Datum: the roller's axis, with levels in mm measured outward from the gear case's motor face.
- The last gear of a robot vacuum's brush drive. It turns the roller, which the owner pulls out for cleaning.
- Roller's end: a square of about 5.4, slightly tapered, reaching up to level 5.0.
- Ball bearing 6800 (10 x 19 x 5) in the case, levels 0.9 to 5.9.
- Driver: nylon idler, module 0.6, 36 teeth, profile shift -0.3, axis 18.6 away, levels 7.2 to 11.2.
- Cover: inner face at level 11.6, outer at 13.4, with a 4.0 hole on the axis.
- Torque 0.055 N·m at 1,000 rpm; 0.13 N·m in a jam.
- Greased inside; hair and dust at the roller's side. 100,000 a year.

Gear, bearing journal and drive socket share one axis, so I mould them as one piece. Acetal suits it: it runs well against a nylon idler and keeps its size, which a press fit needs.

The distance of 18.6 mm with 36 teeth leaves 26 teeth, shifted +0.3 to match the idler. The journal is 10.04 mm, a light press in the bearing, with a shoulder of 12 mm behind it.

The square socket is 5.7 mm wide at its mouth and 5.3 deep. It leaves about 0.26 mm across the flats, so the roller slips in by hand. In a jam the flats see about 3 MPa. About 1 mm of wall remains at the socket's corners.

The teeth sit nearly 6 mm outside the bearing's middle, and one ball bearing lets a gear tilt. A stub, about 3.7 mm thick where it enters, reaches into the cover's hole and limits that. It doesn't touch in normal running. The gear is cored 2 mm deep round the stub, to keep the rim's thickness even.

The part in build123d (millimetres):

```python
"""Roller gear."""

import math
from build123d import *

CUT = Mode.SUBTRACT
DRAFT = 0.7
CASE_DEEP = 13.4
HIGH_GEAR = 7.2
GEAR_TOP = 11.2
SHIFT = 0.3
BACKLASH = 0.05
STAGES = ((0.5, 48), (0.6, 48), (0.7, 42))  # module and teeth of three gears that drive the robot's wheels; this one takes only the second module, 0.6
ROLLER_TEETH = 26
DRIVE_SQUARE = 5.4


def polar(r, angle, origin=(0, 0)):
    return origin[0] + r * math.cos(math.radians(angle)), origin[1] + r * math.sin(math.radians(angle))


def drafted(sketch, root, tip, mode=Mode.ADD, draft=DRAFT, on=Plane.XY):
    """Extrudes a sketch from the level root to the level tip, narrowing toward the tip."""
    base, solids = on.offset(root), []
    way = base.z_dir * (tip - root)
    for face in sketch.faces():
        solid = Solid.extrude(face.moved(base.location), way)
        sides = [f for f in solid.faces() if abs(f.normal_at().dot(base.z_dir)) < 0.5]
        solids.append(solid.draft(sides, Plane(base.origin, z_dir=way), draft) if draft else solid)
    add(solids, mode=mode)


def boss(points, d, root, tip, mode=Mode.ADD, draft=DRAFT, on=Plane.XY):
    with BuildSketch() as plan:
        with Locations(*points):
            Circle(d / 2)
    drafted(plan.sketch, root, tip, mode, draft, on)


def pad(places, size, root, tip, mode=Mode.ADD, r=0, draft=DRAFT, on=Plane.XY):
    with BuildSketch() as plan:
        with Locations(*places):
            RectangleRounded(*size, r) if r else Rectangle(*size)
    drafted(plan.sketch, root, tip, mode, draft, on)


def turned(profile, mode=Mode.ADD, at=(0, 0), angles=(0, 360)):
    """Revolves a profile of (r, z) about an upright axis."""
    with BuildSketch(Plane(origin=(*at, 0), x_dir=(*polar(1, angles[0]), 0), z_dir=(*polar(1, angles[0] - 90), 0))) as section:
        Polygon(*profile, align=None)
    revolve(section.sketch, Axis((*at, 0), (0, 0, 1)), angles[1] - angles[0], mode=mode)


def teeth(module, count, shift, root, tip):
    """Extrudes a 20 degree involute spur gear with a tooth on +x."""
    pitch, angle = module * count / 2, math.radians(20)
    base, low, high = pitch * math.cos(angle), pitch + module * (shift - 1.25), pitch + module * (shift + 1)
    involute = lambda a: math.tan(a) - a
    thick = module * (math.pi / 2 + 2 * shift * math.tan(angle)) - BACKLASH
    half = lambda r: math.degrees(thick / 2 / pitch + involute(angle) - involute(math.acos(min(base / r, 1))))
    radii = (low, pitch, high)
    edges = []
    for k in range(count):
        middle = 360 * k / count
        rising, falling = [polar(r, middle - half(r)) for r in radii], [polar(r, middle + half(r)) for r in radii[::-1]]
        edges += [Edge.make_three_point_arc(*rising), Edge.make_line(rising[2], falling[0]), Edge.make_three_point_arc(*falling), Edge.make_line(falling[2], polar(low, middle + 360 / count - half(low)))]
    drafted(Face(Wire(edges)), root, tip, draft=0)


def gear_web(hub_r, rim_r, face, floor):
    """Cores a gear out between its hub and its rim."""
    turned([(hub_r, face), (rim_r, face), (rim_r - 0.3, floor), (hub_r + 0.3, floor)], CUT)


with BuildPart() as gear:
    teeth(STAGES[1][0], ROLLER_TEETH, SHIFT, HIGH_GEAR, GEAR_TOP)
    turned([(0, 0), (4.7, 0), (5.02, 0.3), (5.02, 5.9), (6, 5.9), (6, HIGH_GEAR), (0, HIGH_GEAR)])  # seat of a 6800 bearing
    gear_web(2, 5.6, GEAR_TOP, HIGH_GEAR + 2)
    boss([(0, 0)], 3.8, HIGH_GEAR, CASE_DEEP)
    pad([(0, 0)], (DRIVE_SQUARE + 0.3,) * 2, 0, 5.3, CUT)

result = gear.part
```
